The height of a mower's deck hangs on one nut, which climbs a stainless M8 × 1.25 screw over 24 mm. Nobody will ever grease it, and wet grass dust reaches it. We need 30,000 a year.

Let the nut's top be the datum. A yoke lies loose on it, Ø14 with an 8.7 mm bore, and presses down with 180 N, 300 N at most. The yoke must be free to lift off.

The nut may not turn with the screw, whose torque stays under 0.28 N m. Two flat steel legs run up beside it, 16 mm wide, with 27 mm between their inner faces, parallel to the screw. At its lowest position there are 18.8 mm under the datum before the nut would meet the bush at the screw's foot.

Running dry on stainless steel suggests acetal, which slides without grease and takes up little water. The nut is moulded with its hole cored, then drilled and tapped M8.

It is 16 mm tall, so nearly 13 turns carry the load. Each offers about 15 mm², which gives 300 / 196 = 1.5 MPa in the thread, low enough for long wear.

The body is a round post, 13.6 mm at the foot and slightly tapered, and the yoke rests on its flat top.

A 3 mm web joins it to two pads, 16 mm wide, that run between the legs with 0.2 mm of play on each side. The torque reaches the legs at opposite ends of the pads: 0.28 / 0.016 = 18 N each. Web and pads stop 2 mm below the top, so only the round body touches the yoke.

The model, in build123d:

```python
"""Lift nut. Its z = 0 is the top, on which the yoke lies; its pads run between the strap's legs."""

import math
from build123d import *

SIDES = (1, -1)
X = (1, 0, 0)


def lean(degrees, height):
    return math.tan(math.radians(degrees)) * abs(height)


def rect(x0, x1, y0, y1, r=0):
    return [(x0, y0, r), (x1, y0, r), (x1, y1, r), (x0, y1, r)]


STRAP_GAP = 13.5


def outline(corners, z=0.0, grow=0.0):
    """A closed wire at height z through corners (x, y, radius), moved outward by grow."""
    points = [Vector(c[0], c[1], z) for c in corners]
    hand = math.copysign(1, sum(a.cross(b).Z for a, b in zip(points, points[1:] + points[:1])))
    bends = []
    for k, (corner, p) in enumerate(zip(corners, points)):
        a, b = (p - points[k - 1]).normalized(), (points[(k + 1) % len(points)] - p).normalized()
        tip = p + (a + b).cross(Vector(0, 0, hand)) * (grow / (1 + a.dot(b)))
        if len(corner) < 3 or not corner[2]:
            bends.append([tip])
            continue
        r, half = max(corner[2] + grow * math.copysign(1, a.cross(b).Z * hand), 0.4), math.acos(a.dot(b)) / 2
        bends.append([tip - a * r * math.tan(half), tip + (b - a).normalized() * r * (1 / math.cos(half) - 1), tip + b * r * math.tan(half)])
    edges = []
    for bend, following in zip(bends, bends[1:] + bends[:1]):
        edges += [Edge.make_three_point_arc(*bend)] if len(bend) > 1 else []
        edges.append(Edge.make_line(bend[-1], following[0]))
    return Wire(edges)


def block(corners, z0, z1, grow=0.0, draft=1.0):
    """An outline at z0, drawn to z1 and narrowing by the draft."""
    if not draft:
        return Solid.extrude(Face(outline(corners, z0, grow)), (0, 0, z1 - z0))
    return Solid.make_loft([outline(corners, z0, grow), outline(corners, z1, grow - lean(draft, z1 - z0))], ruled=True)


def post(d, z0, z1, at=(0, 0), draft=1.0):
    """A round of diameter d at z0, drawn to z1 and narrowing by the draft."""
    base = Plane((at[0], at[1], z0), x_dir=X, z_dir=(0, 0, math.copysign(1, z1 - z0)))
    return Solid.make_cone(d / 2, d / 2 - lean(draft, z1 - z0), abs(z1 - z0), base) if draft else Solid.make_cylinder(d / 2, abs(z1 - z0), base)


NUT_H = 16

with BuildPart() as nut:
    add(post(13.6, -NUT_H, 0, draft=0.6))
    add([block(rect(-1.5, 1.5, -12, 12), -NUT_H, -2, draft=0.6)] + [block(rect(-8, 8, s * (STRAP_GAP - 1.6) - 1.4, s * (STRAP_GAP - 1.6) + 1.4), -NUT_H, -2, draft=0.6) for s in SIDES])
    add(post(8, -NUT_H - 1, 1, draft=0), mode=Mode.SUBTRACT)

result = nut.part
```
